Each long side of a turning machine table, 2,000 x 3,000 mm with cut corners, needs a skirt that throws chips and coolant clear of the saddle below; that makes 48 a year. From the table's axis and its top face, the side to fix it to is 1,000 mm out and flat for 1,300 mm either way, with nine tapped M10 holes 35 mm down at a pitch of 310 mm and a clamping strip over it from 5 to 80 mm down, while the saddle's covers reach 1,140 mm out and 915 mm either way at 425 mm down, and an oil gutter of 955 mm radius has its brim 375 mm down. At the inner end of the table's travel, a walkway 395 mm down begins 1,460 mm from the axis. The table turns endlessly and its corners sweep a radius of 1,682 mm, which the skirt may not exceed.

Chips should slide off, so the skirt slopes from the table's side to 1,470 mm out, though only at about 23 degrees. A plumb hem then ends 350 mm below the table's top. That is 75 mm above the covers, so the skirt passes over them as it turns.

The covers' corners set that reach, for they lie 1,462 mm from the axis. A hem 1,215 mm out would clear the covers by 75 mm while the table stands square to them. But as the table turns, the corners would come up to 247 mm out from under it, and chips and coolant would land on the saddle. At 1,470 mm the hem stays 8 mm outside them. The shorter skirt would slope at 43 degrees; at 23 degrees the coolant has to wash the chips down.

It tapers from 2,510 mm long at the table to 1,360 mm at the hem. At full length the hem's corners would sweep about 1,930 mm and stick out past the table. Tapered, they sweep about 1,620 mm, within the table's 1,682 mm. The slanted edges pass about 1,570 mm from the axis, so they clear the covers' corners too. A flap folded plumb down from each slanted edge closes the ends. Hem and flaps reach over the walkway and pass 45 mm above it, so nobody may stand there while the table moves.

The piece is 2 mm DC01, laser-cut, folded and painted, which needs no tooling at 48 a year. Its folds stiffen the thin sheet. The upper flange stays 8 mm below the table's top, clear of the work, and has nine holes for M10 screws at a pitch of 310 mm.

The part in build123d (millimetres):

```python
"""Table skirt.

z runs up the table's axis from the floor of the machine's pit, so the table's top face lies at z = 1650.
x points out from the table's side, and y runs along it.
"""

import math
from build123d import *

X, Y, Z = Vector(1, 0, 0), Vector(0, 1, 0), Vector(0, 0, 1)
ADD = Mode.ADD
CUT = Mode.SUBTRACT


def frame(origin, z_dir, x_dir=None):
    """The place whose z axis is z_dir."""
    return Plane(origin, x_dir or (Y if abs(z_dir.X) > 0.9 else X), z_dir).location


def spread(first, last, count):
    return [first + (last - first) * k / (count - 1) for k in range(count)]


def grid(xs, ys, zs):
    """Every point with one of the xs, ys and zs; each may be a single number."""
    xs, ys, zs = (v if isinstance(v, (list, tuple)) else [v] for v in (xs, ys, zs))
    return [(x, y, z) for x in xs for y in ys for z in zs]


FLOOR = 1000  # hall floor above the pit's floor
TABLE_W = 2000
TABLE_TOP = FLOOR + 650
SKIRT_TOP, SKIRT_EAVES, SKIRT_HEM, SKIRT_OUT, SKIRT_T = 1565, 1365, 1300, 470, 2  # the hem clears the corners of the saddle's covers, 1462 from the axis
SKIRT_LONG, SKIRT_SHORT, STRIP_T = 1255, 680, 6
SKIRT_SCREWS = grid(TABLE_W / 2 + SKIRT_T + STRIP_T, spread(-1240, 1240, 9), 1615)  # where the heads bear on the clamping strip
SKIRT_SLOPE = frame((TABLE_W / 2, 0, SKIRT_TOP), Vector(SKIRT_TOP - SKIRT_EAVES, 0, SKIRT_OUT).normalized(), Y)


def rods(d, starts, way, length, mode=ADD):
    """A cylinder from each start."""
    with Locations(*[frame(start, way) for start in starts]):
        Cylinder(d / 2, length, align=(Align.CENTER, Align.CENTER, Align.MIN), mode=mode)


def outline(corners):
    """A face from corners (u, v) or (u, v, radius)."""
    points, edges, ends = [Vector(c[0], c[1]) for c in corners], [], []
    for k, (point, corner) in enumerate(zip(points, corners)):
        radius = corner[2] if len(corner) > 2 else 0
        back, on = (points[k - 1] - point).normalized(), (points[(k + 1) % len(points)] - point).normalized()
        half = math.radians(back.get_angle(on)) / 2
        reach = radius / math.tan(half)
        ends.append((point + back * reach, point + on * reach))
        if radius:
            edges.append(Edge.make_three_point_arc(ends[-1][0], point + (back + on).normalized() * (radius / math.sin(half) - radius), ends[-1][1]))
    edges += [Edge.make_line(ends[k - 1][1], ends[k][0]) for k in range(len(ends)) if (ends[k - 1][1] - ends[k][0]).length > 1e-6]
    return Face(Wire(edges))


def prisms(axis, sections, span, mode=ADD):
    """Outlines drawn out along an axis; their corners are (y, z), (x, z) or (x, y)."""
    plane, way = {"x": (Plane.YZ, X), "y": (Plane.XZ, Y), "z": (Plane.XY, Z)}[axis]
    extrude([Pos(way * min(span)) * (plane * outline(corners)) for corners in sections], abs(span[1] - span[0]), dir=way, mode=mode)


def prism(axis, corners, span, mode=ADD):
    prisms(axis, [corners], span, mode)


def folded(path, t):
    """Corners of a sheet's section. The metal lies left of the path; bends have an inside radius of 1.5 t, unless a point names one."""
    points = [Vector(p[0], p[1]) for p in path]
    ways = [(b - a).normalized() for a, b in zip(points, points[1:])]
    near, far = [], []
    for k, point in enumerate(points):
        before, after = ways[max(k - 1, 0)], ways[min(k, len(ways) - 1)]
        other = point + Z.cross(before + after) * (t / (1 + before.dot(after)))
        radius, turn = path[k][2] if len(path[k]) > 2 else 1.5 * t, before.cross(after).Z
        radii = (0, 0) if abs(turn) < 1e-9 else (radius + t, radius) if turn > 0 else (radius, radius + t)
        near.append((point.X, point.Y, radii[0]))
        far.append((other.X, other.Y, radii[1]))
    return near + far[::-1]


def skirt_flap(top, foot):
    """Folds a flap plumb down from the skirt's slanted edge."""
    along, normal = (foot - top).normalized(), SKIRT_SLOPE.z_axis.direction
    section = Plane(top + along * 15, normal.cross(along), along)
    lip = 1.5 * SKIRT_T  # leaves room for the bend
    wall = Plane(top + section.x_dir * lip, Vector(along.X, along.Y), Z.cross(along))
    down = section.to_local_coords(section.origin + wall.z_dir.cross(along) * 10)
    extrude(section * outline(folded([(0, 0), (lip, 0), (lip + down.X, down.Y)], SKIRT_T)), (foot - top).length - 27, dir=along)
    length, fall, hem = wall.to_local_coords(foot).X - 8, -along.Z / wall.x_dir.dot(along), wall.origin.Z - SKIRT_HEM
    extrude(wall * outline([(8, hem), (8, 8 * fall + 5), (length, length * fall + 5), (length, hem)]), SKIRT_T, dir=wall.z_dir)


side, slope = TABLE_W / 2, math.hypot(SKIRT_OUT, SKIRT_TOP - SKIRT_EAVES)
edge = [(SKIRT_LONG, -5), (SKIRT_SHORT, 5 - slope)]
with BuildPart() as skirt:
    prism("y", folded([(side, TABLE_TOP - 8), (side, SKIRT_TOP), (side + SKIRT_OUT, SKIRT_EAVES), (side + SKIRT_OUT, SKIRT_HEM)], SKIRT_T), (0, SKIRT_LONG))
    extrude(SKIRT_SLOPE * outline([*edge, (SKIRT_SHORT, -slope - 100), (SKIRT_LONG, -slope - 100)]), 100, both=True, mode=CUT)
    skirt_flap(*((SKIRT_SLOPE * Pos(corner)).position for corner in edge))
    mirror(about=Plane.XZ)
    rods(11, SKIRT_SCREWS, -X, SKIRT_T + STRIP_T, CUT)  # clearance holes for M10

result = skirt.part
```
